On the back of a bedside console, two spare 1 L saline bags stand one behind the other, each 1.06 kg, about 120 mm wide, 35 mm thick and 395 mm tall with its ports, and nurses must be able to read their labels and lift them out upward. What holds them sits against a flat cover and shares two of its M4 screws, on the middle line 64 and 249 mm above the cover's lower edge, which run on through the cover into a column; the cart's base lies 1 mm below that edge and reaches 18 mm out behind the cover, so nothing may hang lower. It is wiped with alcohol every day, and 100 are needed a year.

Labels must show and alcohol must not craze the bends, so the sheet is clear PET, 3 mm thick. Only the outer bag's label shows through it; the inner bag's stays hidden until the outer one is out, so the part as drawn misses that need. For both labels to show, the bags must stand side by side, in a pocket about 250 mm wide and 41 mm deep inside; until then each bag must be read as it is lifted. It is laser-cut flat and bent hot over a form, which needs no mould at 100 a year.

The pocket is 136 mm wide and 82 mm deep outside. That leaves 130 × 76 mm inside for two bags of 120 × 35 mm. At 280 mm high it lets the bags stand out at the top, where a hand can grip them. The sides fold round to the rear and stop 30 mm apart, so the pocket is stiff but fingers can still push a bag up.

All bends have a 6 mm inner radius. The floor is a separate fold that ends 8 mm short of each side's inner face, so the corners need no joint and spilt fluid runs out. The bags weigh 21 N together, which the two screws, 185 mm apart, hardly feel. The floor carries them on its one bend: 21 N × 40 mm on a section of 114 × 3² / 6 = 171 mm³ makes 5 MPa, about a tenth of PET's yield stress. Its free edge sags about 3 mm, and further as the sheet creeps, so as drawn it hangs below the cover's lower edge, which it may not. The floor must be folded 5° past square: its edge then starts 73 mm × sin 5° = 6 mm higher, twice the sag. The screws' holes are 5.5 mm.

The part in OpenSCAD (millimetres):

```openscad
// Bag holder. Clear sheet, bent hot into a pocket; x across, y up, z rearward.

$fn = 96;
eps = 0.01;

DECK = 151;
HOLDER_SCREW_Z = [215, 400];
HOLDER_HALF = 68;
HOLDER_DEEP = 82;
HOLDER_H = 280;
HOLDER_T = 3;
HOLDER_R = 6;
HOLDER_GAP = 30;

bend = HOLDER_T + HOLDER_R;
half = HOLDER_HALF - bend;
relief = 2;         // between the side bends and the bottom bend
corner = 8;         // radius of the free corners
screw_d = 5.5;

// A closed band of sheet, bent around a core that starts at [x, bend].
module band(x, size) {
    difference() {
        offset(r = bend) translate([x, bend]) square(size);
        offset(r = HOLDER_R) translate([x, bend]) square(size);
    }
}

// The waste outside a rounded corner at the origin, the sheet toward +x and +y.
module corner_waste(r) {
    difference() {
        translate([-eps, -eps]) square(r + eps);
        translate([r, r]) circle(r);
    }
}

// Back, sides and front lips, with the gap between the lips.
module wrap() {
    difference() {
        translate([0, HOLDER_H, 0]) rotate([90, 0, 0])
            linear_extrude(HOLDER_H - bend - relief)
                difference() {
                    band(-half, [2 * half, HOLDER_DEEP - 2 * bend]);
                    translate([-HOLDER_GAP / 2, HOLDER_DEEP / 2])
                        square([HOLDER_GAP, HOLDER_DEEP]);
                }
        for (side = [0, 1], end = [0, 1])
            mirror([side, 0, 0])
                translate([HOLDER_GAP / 2, end == 0 ? bend + relief : HOLDER_H, HOLDER_DEEP - HOLDER_T - 1])
                    mirror([0, end, 0])
                        linear_extrude(HOLDER_T + 2) corner_waste(corner);
    }
}

// The bottom, folded up from the lower edge of the back.
module bottom() {
    width = 2 * (half - relief);
    difference() {
        translate([-width / 2, 0, 0]) rotate([90, 0, 90])
            linear_extrude(width)
                intersection() {
                    band(bend, [2 * bend, HOLDER_DEEP]);
                    square([bend + relief, HOLDER_DEEP]);
                }
        for (side = [0, 1])
            mirror([side, 0, 0])
                translate([width / 2, HOLDER_T + 1, HOLDER_DEEP])
                    rotate([90, 0, 0])
                        linear_extrude(HOLDER_T + 2)
                            rotate(180) corner_waste(corner);
    }
}

difference() {
    union() {
        translate([-half, bend, 0]) cube([2 * half, HOLDER_H - bend, HOLDER_T]);
        wrap();
        bottom();
    }
    for (z = HOLDER_SCREW_Z)
        translate([0, z - DECK, -1]) cylinder(d = screw_d, h = HOLDER_T + 2);
}
```
